A magnetic sensor on our encoder board counts turns, and magnets or brakes nearby on the machine could upset it. Please screen the board from behind, inside the plastic encoder cover.

Take the cover's flat inner end as datum and measure toward its mouth. The cover's bore is 49.9 mm at the end and 50.2 at a depth of 8, with a 1 mm corner radius. The board is 47 across and lies from 6.7 to 8.3. Its wiring loops to within 0.8 of the datum.

Six wires leave through the side toward the connector, at depths of 4 to 7.5 and between 6 and 12 mm to one side of the centre plane.

The part is bonded in place, carries no load and sees about 90 °C in a closed, dry space. 60,000 a year.

Screening a steady field needs soft magnetic steel, so aluminium or a metallised plastic would not help. DC01 is cheap, magnetically soft and draws well. Zinc plating guards it against rust.

A shallow cup covers the back and sides in one piece. It is 49.4 mm across, which leaves at least 0.25 mm a side in the cover for adhesive. It is 8 mm deep, so its rim comes down past the board's top face. Inside, 48.4 mm leaves 0.7 mm round the board.

The sheet is 0.5 mm thick. The wiring comes within 0.8 mm of the cover's end, so 0.3 mm remains. The outer corner is R2, which suits drawing in one stroke and clears the cover's own radius.

A notch 13 mm wide and 5 mm deep, open at the rim, lets the wires out.

The model, in FreeCAD:

```python
"""Shield."""

import FreeCAD as App
import Part
from FreeCAD import Vector

SHIELD_D, SHIELD_T, SHIELD_DEPTH, SHIELD_R = 49.4, 0.5, 8, 2
SHIELD_NOTCH = (13, 5)  # the harness passes here
HEADER_AT = (8.9, 12.2)


def shield_form(inset=0.0, depth=SHIELD_DEPTH):
    """The cup's outside, or with an inset its inside; it opens toward +Z."""
    form = Part.makeCylinder(SHIELD_D / 2 - inset, depth - inset, Vector(0, 0, inset))
    bottom = [e for e in form.Edges if abs(e.CenterOfMass.z - inset) < 1e-4]
    return form.makeFillet(SHIELD_R - inset, bottom)


shield = shield_form().cut(shield_form(SHIELD_T))
notch = Part.makeBox(
    SHIELD_NOTCH[0], SHIELD_D, SHIELD_NOTCH[1],
    Vector(-HEADER_AT[0] - SHIELD_NOTCH[0] / 2, 0, SHIELD_DEPTH - SHIELD_NOTCH[1]),
)
shield = shield.cut(notch)

result = shield
Part.show(result)
```
